The elbow joints of a picking robot have a plastic liner that is pushed out from behind when worn, through an M6 threaded hole. Between repairs a screw and a cap close that hole.

- The cap sits on a round flat, 29.1 mm across, on the crown of the joint.
- The metal under the flat is 6.5 mm thick; the liner lies directly behind it.
- The screw is a button head M6 × 8 with a 10.5 mm head. Tightened fully, it must not press on the liner.
- The joint swings fast near cables, so no sharp rim may stand out.
- It has to stay clean-looking without paint.
- 2,400 a year.

The screw's length sets the one dimension that matters. Under the head the cap is 2 mm thick, so an M6 × 8 reaches 6 mm into metal that is 6.5 mm thick and stops 0.5 mm short of the liner. A web under 1.5 mm would let it press on the plastic.

The cap is 29 mm across, which covers the flat without overhang. Its rim is 3 mm high, with a 1.5 mm chamfer outside in place of a sharp edge. The head stands in a recess 1 mm deep and 17 mm wide at its floor, which opens to 19 mm; its rounded top rises 2.3 mm above the rim.

Every surface is round about one axis, so it is turned from bar. Stainless 303 cuts easily and needs no coating. The hole is 6.6 mm.

CAD program (CadQuery, mm):

```python
"""Socket cap."""

import cadquery as cq

CLEAR = {3: 3.4, 4: 4.5, 5: 5.5, 6: 6.6, 8: 9}
CAP_D = 29
CAP_T = 3
CAP_WEB = 2


def socket_cap_profile():
    return [(CLEAR[6] / 2, 0), (CAP_D / 2, 0), (CAP_D / 2, CAP_T - 1.5), (CAP_D / 2 - 1.5, CAP_T), (9.5, CAP_T), (8.5, CAP_WEB), (CLEAR[6] / 2, CAP_WEB)]


result = (
    cq.Workplane("XZ")
    .polyline(socket_cap_profile())
    .close()
    .revolve(360, (0, 0, 0), (0, 1, 0))
)
```
